- Job: carry a small collecting valve beside a sliding block, and come off with it by hand.
- Datum: the block's flat top, on its centreline; x right, y rear, mm.
- Block top: x ±17, y -11 to 23. Two M4 thumbscrews with 9 mm heads clamp down on it at (0, -4) and (0, 7).
- To the right, a collar rises from x 21.
- Valve: 47 g, 20 wide, y -4 to 22, centred on x -24, standing on the bracket. M3 threads in its underside at (-24, 11) and (-24, 18).
- A nozzle with an M6 thread enters the valve from below at (-24, 1.5).
- Moves at up to 411 mm/s; solvent drips. Yearly need: 200.

The valve's foot lies just a sheet's thickness above the block's top, so this is a flat plate without a bend: 1.5 mm 5052, laser-cut and tumbled. It shares the block's two thumbscrews, so releasing them frees the valve as well.

The plate runs from x -34 to 10. That covers the valve's full width on the left. On the right it passes the thumbscrew heads, which reach 4.5, and stops 11 short of the collar. In y it matches the block, -11 to 23, with R3 corners that don't catch a sleeve.

The valve's middle hangs 7 mm beyond the block's edge. Its 0.46 N there makes about 3 N mm, next to nothing for this sheet. Thumbscrew holes are 4.5 and valve holes 3.4. The nozzle's hole is 6.6, so its M6 thread passes freely and the nozzle tightens in the valve, not on the plate.

The part in build123d (millimetres):

```python
"""Valve bracket."""

from build123d import *

CUT = Mode.SUBTRACT
CLEAR = {3: 3.4, 4: 4.5, 5: 5.5}
THUMB_YS = (-4, 7)
BLOCK_Y = (-11, 23)
BRACKET_T, BRACKET_X = 1.5, (-34, 10)
VALVE_X = -24
VALVE_SCREW_YS = (11, 18)
NOZZLE_Y = 1.5


def mid(pair):
    return (pair[0] + pair[1]) / 2


def span(u, v, r=0, mode=Mode.ADD):
    """In a sketch: a rectangle between two pairs of limits."""
    with Locations((mid(u), mid(v))):
        RectangleRounded(u[1] - u[0], v[1] - v[0], r, mode=mode) if r else Rectangle(u[1] - u[0], v[1] - v[0], mode=mode)


with BuildPart() as bracket:
    with BuildSketch():
        span(BRACKET_X, BLOCK_Y, 3)
        with Locations(*[(0, y) for y in THUMB_YS]):
            Circle(CLEAR[4] / 2, mode=CUT)
        with Locations(*[(VALVE_X, y) for y in VALVE_SCREW_YS]):
            Circle(CLEAR[3] / 2, mode=CUT)
        with Locations((VALVE_X, NOZZLE_Y)):
            Circle(3.3, mode=CUT)
    extrude(amount=BRACKET_T)

result = bracket.part
```
